A diffusion pump's cold baffle, a 143 mm copper disc with a cap under it, about 0.9 kg together, needs a fixed seat that carries its heat to cooling water and, with the disc, hides the jets and the hot oil below from a 145 mm valve throat. The seat's underside lies on a 10 mm steel water tube, bent to a U with legs 15 mm either side of a radial line and its inner edge 69 mm from the pump's axis, and on two 8 mm rods at 120° either side of that line, which end 64.9 mm from the axis; the disc lies on top, held by four M4 × 10 screws through its 3 mm thickness, on a 67.5 mm radius. For yearly cleaning a 125 mm jet stack lifts out through the middle, with a 16 mm wide ejector that reaches 67 mm from the axis at 45° to the U's line; the place is under vacuum with oil vapour, and 300 a year are built.

Heat has to travel round the seat to one water tube, so it is copper, which conducts about 25 times as well as stainless steel. A flat shape 6 mm thick can be laser-cut without tooling, and it gives the M4 screws 6 mm of thread.

The outside is 150 mm, 2.5 mm beyond the throat all round. The bore is 127 mm: the 125 mm jet stack passes, and the 143 mm disc still overlaps the ring by 8 mm, for support and for heat.

A tab 40 mm wide runs out to 106 mm from the axis. It covers both legs of the U, whose outer edges are 40 mm apart, so the braze follows the bend and 17 mm of each leg.

The ejector would catch on a plain round bore. A slot 20 mm wide, out to 68.5 mm from the axis, lets it through with 2 mm at each side and 1.5 mm at the tip. It leaves 6.5 mm of copper outside it, and the disc covers it in use.

The part in CadQuery (millimetres):

```python
"""Baffle ring."""

import cadquery as cq

LOOP_AZ = 45
JET_FOOT_R = 62.5
EJECTOR_D = 16
EJECTOR_X = 49
EJECTOR_L = 18
RING_R, RING_T, RING_TAB, RING_TAB_W = 75, 6, 106, 40  # ring and baffle together cover the valve's throat
RING_BORE_R = JET_FOOT_R + 1  # the jet stack lifts out through it
BAFFLE_HOLES = cq.Workplane("XY").polarArray(67.5, 20, 360, 4)

# lies on the water loop
tab = (
    cq.Workplane("XY")
    .box(RING_TAB, RING_TAB_W, RING_T, centered=(False, True, False))
    .edges("|Z")
    .fillet(3)
)
bore = cq.Workplane("XY").circle(RING_BORE_R).extrude(RING_T)
# lets the ejector pass
notch = (
    cq.Workplane("XY")
    .box(EJECTOR_X + EJECTOR_L + 1.5, EJECTOR_D + 4, RING_T, centered=(False, True, False))
    .edges("|Z")
    .fillet(2)
    .rotate((0, 0, 0), (0, 0, 1), -LOOP_AZ)
)

ring = (
    cq.Workplane("XY")
    .circle(RING_R)
    .extrude(RING_T)
    .union(tab)
    .cut(bore)
    .cut(notch)
    .cut(BAFFLE_HOLES.circle(2).extrude(RING_T))
)

result = ring
```
